Two tool arms on a duct robot swing about one upright pin, which also holds their friction stack together. Heights are from the axis of a 22 mm cross tube that passes right under the pin.

- The pin goes up through a block with a 15 mm way from below, a seat at 13.3 mm and a 10 mm bore to 23.5 mm.
- The arms, 10 mm bore and 16 mm thick, are centred at 32.5 and 56.5 mm.
- An M8 flange nut, 11.4 mm high, sits on the stack at 75.5 mm; springs keep 1.45 kN in it.
- A 4 mm dowel, 55 mm long, with its axis 5 mm from the pin's, keys block and discs and stops the arms. It must reach from the block to at least 68 mm.
- A hand may push 100 N on an arm, 235 mm out.
- The arms are reset by hand before each pass.

A 100 N push at 235 mm bends the pin with 23.5 N m. With the dowel's groove cut half into it, a 10 mm shank keeps a section modulus of about 77 mm³, so bending gives about 305 MPa and the springs' pull adds 20. That calls for 42CrMo4, hardened and tempered.

The cross tube's top is at 11 mm and the seat at 13.3 mm, so the head is a plain disc 2 mm thick and 14.6 mm across, 0.3 mm clear of the tube.

The groove is 4.06 mm wide and has a round floor and round ends. It holds the dowel from 13.9 to 68.9 mm, and its round ends reach 2 mm further.

The M8 thread's relief ends at 75 mm, inside the stack, so the nut finds full thread. At 6.2 mm across it carries 1.45 kN at 48 MPa.

The pin is turned, the groove milled, then the shank is ground to 9.95 mm and zinc plated.

The part in OpenSCAD (millimetres):

```openscad
// Post pin.

$fn = 96;

LEAD_IN = 0.3;
SLIP = 0.04;  // taken off a spigot
PIN_END = 88.5;
PIN_D = 10;
PIN_HEAD_D = 14.6;
PIN_FOOT_Z = 11.3;
PIN_SEAT_Z = 13.3;
PIN_NECK_Z = 73;
PIN_THREAD = 8;
PIN_SHANK = PIN_D - SLIP - 0.01;  // ground under size by its zinc
PIN_OUTSIDE = [
    [PIN_HEAD_D - 0.6, PIN_FOOT_Z],
    [PIN_HEAD_D, PIN_FOOT_Z + LEAD_IN],
    [PIN_HEAD_D, PIN_SEAT_Z],
    [PIN_SHANK, PIN_SEAT_Z],
    [PIN_SHANK, PIN_NECK_Z - 0.5],
    [PIN_SHANK - 1, PIN_NECK_Z],
    [PIN_THREAD, PIN_NECK_Z],
    [PIN_THREAD, PIN_END - 0.8],
    [PIN_THREAD - 1.6, PIN_END]
];
PIN_RELIEF = [6.2, PIN_NECK_Z, PIN_NECK_Z + 2];
DOWEL_D = 4;
DOWEL_L = 55;
DOWEL_R = PIN_D / 2;
DOWEL_Z = PIN_SEAT_Z + 0.6;
DOWEL_BED = DOWEL_D + 0.06;  // it is glued in its groove


// The section of a turned piece, from a list of [diameter, z] that rises in z.
module half_section(outside) {
    polygon([
        [0, outside[0][1]],
        for (p = outside) [p[0] / 2, p[1]],
        [0, outside[len(outside) - 1][1]]
    ]);
}

module groove(d, z0, z1, out = 70) {
    translate([d / 2, z0])
        square([(out - d) / 2, z1 - z0]);
}

// the dowel's groove, round at floor and ends
module bed() {
    hull()
        for (y = [DOWEL_R, DOWEL_R + PIN_HEAD_D], z = [DOWEL_Z, DOWEL_Z + DOWEL_L])
            translate([0, y, z])
                sphere(d = DOWEL_BED);
}

difference() {
    rotate_extrude()
        difference() {
            half_section(PIN_OUTSIDE);
            groove(PIN_RELIEF[0], PIN_RELIEF[1], PIN_RELIEF[2]);
        }
    bed();
}
```
